- Joins a coping saw's spine to the barrel that holds one blade end; the saw's two ends are mirror images.
- Datum: where the lock screw's axis crosses the blade's line. "Back" is toward the spine, "in" toward mid-blade.
- Spine: tenon 2.9 mm thick, with a 5 mm dowel 99.5 back and 27.5 in; it ends 7 beyond the dowel, on a 45 degree plane. The spine's end is an arc of radius 46.3, centred 131 back and 69 in.
- Barrel: fork 5 mm wide, floor 8.7 back, cheeks 2 mm thick. Two 2 mm rivets, 11.8 back and 19.4 apart. The cheeks end in a V, 10.1 back at its rounded middle, sloping back at 30 degrees.
- Lock screw: M5 x 0.8, held between 10 and 17 back. Its 11.5 mm wheel moves between 20 and 29 back.
- Load: 375 N inward at the datum without yielding; 570 N of thrust and side load from the lock.
- Damp workshops. 2,000 a year.

Because the saw's ends are mirror images, I make the arm symmetric through its thickness: turned over, one part serves both. It is milled from 7075-T6 plate on both faces, then tumbled and anodised. The estimated peak stress is 330 to 350 MPa at 375 N, still to be tested, against a yield of 503.

Bending grows toward the spine, so the arm deepens that way from its waist, 54 back; toward the barrel it widens again, for the wheel and the rivets. An outer chord and a curved rib, both 3.4 mm wide, enclose two long windows, and a 3.5 mm thick web runs under the rib. A third window holds the lock's wheel.

The body is 7 mm thick. The tip steps up to 8 and then 9, which leaves 2 mm beside the M5 thread. The tongue is 4.9 mm thick for the 5 mm fork.

At the spine, a 3 mm slot takes the tenon. The arm bears on the spine's arc over 7 mm at its horn only; from there the seam opens to 0.15 mm, so that the corner is located once.

The part in FreeCAD (millimetres):

```python
"""Arm."""

import FreeCAD as App
import Part
from FreeCAD import Vector
from math import cos, radians, sin, sqrt, tan

THROAT, BACK = 91.2, 111.3  # from the blade to the spine's waist and to its back
LOCK_Y = 110.5  # from the blade's middle to each lock stem
FRAME_T, EDGE, CORNER_R = 7, 0.5, 1.8  # thickness, chamfer, smallest inside radius
SEAM_X, SEAM_Y, SEAM_R = -131, 41.5, 46.3  # arc on which spine and arm meet
SEAM_LAND, SEAM_GAP = 4, 0.15  # the arm bears on a land at its horn; toward the heel the seam opens, and epoxy fills it
CORNER_PIN_Y, CORNER_PIN_D = 83, 5  # dowel, flush with both faces
TENON_T = 3
TENON_REACH = 7
TENON_ANGLE = 45
SLIP = 0.1
PRESS = 0.01  # a dowel's hole is this much undersize
END_GAP = 0.2  # under the tenon's end
WAIST_W = 16.6
SPINE_X = -THROAT - WAIST_W / 2
ARM_TAPER, ARM_HALF, HEEL_R, ARM_CHORD = 14, 16.7, 19, 3.4  # ARM_HALF: half width, carried on to the blade
RIB_X, RIB_Y = -40, -65.5  # centre of the curved rib
HORN_X, HORN_Y, HORN_R, HORN_TIP_R = -87.3, -47, 18, 1.2
WEB_T, WEB_NEAR, WEB_FAR = 3.5, 13.9, 16.3  # the web's edges, below the arm's outer edge
GUSSET_X, GUSSET_ANGLE = -100.5, 41
STRUT_X, STRUT_W, STRUT_R, WINDOW_END = -59.2, 3.4, 2.6, -33.2
PADS = ((-31, 8), (-21.3, 9))  # the tip thickens in two steps: start, thickness
WHEEL_BACK, WHEEL_FRONT, WHEEL_KNEE = -29, -16.7, -18.8
VEE_X = -9.7
VEE_ANGLE = 30
VEE_R = 3
TONGUE_T = 5
TONGUE_X, SCALLOP_X, SCALLOP_R = -8.8, -10, 8  # its end reaches 1.5 d past the rivets, and is cut back where the stem leaves it
RIVET_X = -11.8
RIVET_PITCH = 19.4
RIVET_HOLE = 2.1
BARREL_OUT = 12.8
STEM_D = 4
STEM_THREAD_D = 5
WHEEL_X = -20
TIP_HALF = (ARM_HALF + VEE_X * tan(radians(ARM_TAPER))) / (1 + tan(radians(ARM_TAPER)) * tan(radians(VEE_ANGLE)))
RIB_R = -(RIB_Y + ARM_HALF) * cos(radians(ARM_TAPER)) - RIB_X * sin(radians(ARM_TAPER))
HORN = (SEAM_X + sqrt(SEAM_R**2 - (HORN_Y + LOCK_Y - SEAM_Y) ** 2), HORN_Y)
RIVETS = [(RIVET_X, side * RIVET_PITCH / 2) for side in (-1, 1)]
CORNER_PIN = (SPINE_X, CORNER_PIN_Y - LOCK_Y)
DEEP = 10  # half the height of profiles and cutters, more than the arm's


def edge_at(x, inset=0):
    """The point of the arm's outer edge at x, or of a parallel further in."""
    return x, ARM_HALF + x * tan(radians(ARM_TAPER)) - inset / cos(radians(ARM_TAPER))


def arc_at(x, cx, cy, r):
    """The point of a circle's upper half at x."""
    return x, cy + sqrt(r**2 - (x - cx) ** 2)


def vee_at(y):
    """The point of the V between arm and barrel at y."""
    return VEE_X - abs(y) * tan(radians(VEE_ANGLE)), y


def lines(points):
    """Straight edges from point to point, at z = 0."""
    return Part.makePolygon([Vector(x, y, 0) for x, y in points]).Edges


def arc(start, end, r):
    """An arc of radius r at z = 0 that bulges to the left of its way."""
    start, end = Vector(*start, 0), Vector(*end, 0)
    half = (end - start) * 0.5
    sagitta = r - sqrt(r**2 - half.Length**2)
    left = Vector(-half.y, half.x, 0).normalize()
    return Part.Arc(start, start + half + left * sagitta, end).toShape()


def extrude_both(edges, half):
    """A closed outline, extruded to both sides of z = 0."""
    face = Part.Face(Part.Wire(edges))
    return face.translated(Vector(0, 0, -half)).extrude(Vector(0, 0, 2 * half))


def prism(points, half):
    """A polygon, extruded to both sides of z = 0."""
    return extrude_both(lines(points + points[:1]), half)


def cylinder(x, y, r):
    """An upright cylinder, DEEP to both sides of z = 0."""
    return Part.makeCylinder(r, 2 * DEEP, Vector(x, y, -DEEP))


def upright_edges(shape):
    """The edges that cross z = 0."""
    return [e for e in shape.Edges if abs(e.CenterOfMass.z) < EDGE]


def plate(profile, start, thickness):
    """A profile from x = start on, equally thick on both sides of z = 0, with all its edges chamfered."""
    slab = Part.makeBox(-start, 2 * BACK, thickness, Vector(start, -BACK, -thickness / 2))
    body = profile.common(slab)
    return body.makeChamfer(EDGE, [e for e in body.Edges if abs(e.CenterOfMass.z) > EDGE])


def arm_outline():
    heel = arc_at(-BACK, SEAM_X, SEAM_Y - LOCK_Y, SEAM_R + SEAM_GAP)
    land = arc_at(HORN[0] - SEAM_LAND, SEAM_X, SEAM_Y - LOCK_Y, SEAM_R)
    rib_start = arc_at(HORN_X, RIB_X, RIB_Y, RIB_R)
    rib_end = arc_at(RIB_X + RIB_R * sin(radians(ARM_TAPER)), RIB_X, RIB_Y, RIB_R)
    edges = lines([rib_end, vee_at(-TIP_HALF), vee_at(0), vee_at(TIP_HALF), edge_at(-BACK), heel])
    edges += [arc(heel, land, SEAM_R), arc(land, HORN, SEAM_R)]
    edges += lines([HORN, (HORN_X, HORN_Y), rib_start])
    edges += [arc(rib_start, rib_end, RIB_R)]
    outline = extrude_both(edges, DEEP)
    for point, r in ((edge_at(-BACK), HEEL_R), (rib_start, HORN_R), ((HORN_X, HORN_Y), HORN_TIP_R), (vee_at(0), VEE_R)):
        corner = Vector(*point, 0)
        nearest = min(upright_edges(outline), key=lambda e: (e.CenterOfMass - corner).Length)
        outline = outline.makeFillet(r, [nearest])
    return outline


def arm_windows():
    """The arm's two long windows, with the strut between them."""
    gusset = edge_at(GUSSET_X, ARM_CHORD)
    foot = (gusset[0] + 30 * cos(radians(GUSSET_ANGLE)), gusset[1] - 30 * sin(radians(GUSSET_ANGLE)))
    rib = cylinder(RIB_X, RIB_Y, RIB_R + ARM_CHORD)
    strut = (
        Part.makeBox(STRUT_W, 40, 2 * DEEP, Vector(-STRUT_W / 2, -20, -DEEP))
        .rotated(Vector(0, 0, 0), Vector(0, 0, 1), ARM_TAPER)
        .translated(Vector(*edge_at(STRUT_X), 0))
    )
    windows = prism([gusset, foot, (WINDOW_END, foot[1]), edge_at(WINDOW_END, ARM_CHORD)], DEEP).cut(rib).cut(strut)
    at_strut = [e for e in upright_edges(windows) if abs(e.CenterOfMass.x - STRUT_X) < 2 * STRUT_W]
    windows = windows.makeFillet(STRUT_R, at_strut)
    at_ends = [e for e in upright_edges(windows) if abs(e.CenterOfMass.x - STRUT_X) > 4 * STRUT_W]
    return windows.makeFillet(CORNER_R, at_ends)


def wheel_window():
    side = [edge_at(WHEEL_BACK, ARM_CHORD), edge_at(WHEEL_KNEE, ARM_CHORD), (WHEEL_FRONT, STEM_D)]
    window = prism([(x, -y) for x, y in side] + side[::-1], DEEP)
    return window.makeFillet(CORNER_R, upright_edges(window))


def tongue():
    half = (TONGUE_T - SLIP) / 2
    scallop = cylinder(SCALLOP_X + SCALLOP_R, 0, SCALLOP_R)
    return prism(
        [vee_at(-TIP_HALF), (TONGUE_X, -BARREL_OUT), (TONGUE_X, BARREL_OUT), vee_at(TIP_HALF), (WHEEL_FRONT + 1, 0)],
        half,
    ).cut(scallop)


windows = arm_windows()
truss = arm_outline().cut(windows).cut(wheel_window())

arm = plate(truss, -2 * BACK, FRAME_T)
for start, thickness in PADS:
    arm = arm.fuse(plate(truss, start, thickness)).removeSplitter()

# a straight web crosses under the curved rib: inside the first window
window_web = prism(
    [edge_at(GUSSET_X, WEB_NEAR), (STRUT_X, HORN_Y), edge_at(STRUT_X, WEB_NEAR)], WEB_T / 2
).common(windows)
# and in the throat
throat_web = prism(
    [edge_at(HORN_X, WEB_FAR), edge_at(0, WEB_FAR), edge_at(0), edge_at(HORN_X)], WEB_T / 2
).common(cylinder(RIB_X, RIB_Y, RIB_R))
arm = arm.fuse(window_web).fuse(throat_web).fuse(tongue()).removeSplitter()

# slot for the tenon
reach = TENON_REACH + END_GAP
tenon_end = Vector(
    CORNER_PIN[0] + reach * cos(radians(TENON_ANGLE)),
    CORNER_PIN[1] + reach * sin(radians(TENON_ANGLE)),
    0,
)
slot = (
    Part.makeBox(40, 80, TENON_T, Vector(-40, -40, -TENON_T / 2))
    .rotated(Vector(0, 0, 0), Vector(0, 0, 1), TENON_ANGLE)
    .translated(tenon_end)
)
corner_pin = cylinder(*CORNER_PIN, (CORNER_PIN_D - PRESS) / 2)
rivets = [cylinder(x, y, RIVET_HOLE / 2) for x, y in RIVETS]
stem = Part.makeCylinder(STEM_THREAD_D / 2, -WHEEL_X, Vector(0, 0, 0), Vector(-1, 0, 0))  # M5 for the lock stem

result = arm
for cutter in [slot, corner_pin, *rivets, stem]:
    result = result.cut(cutter)
Part.show(result)
```
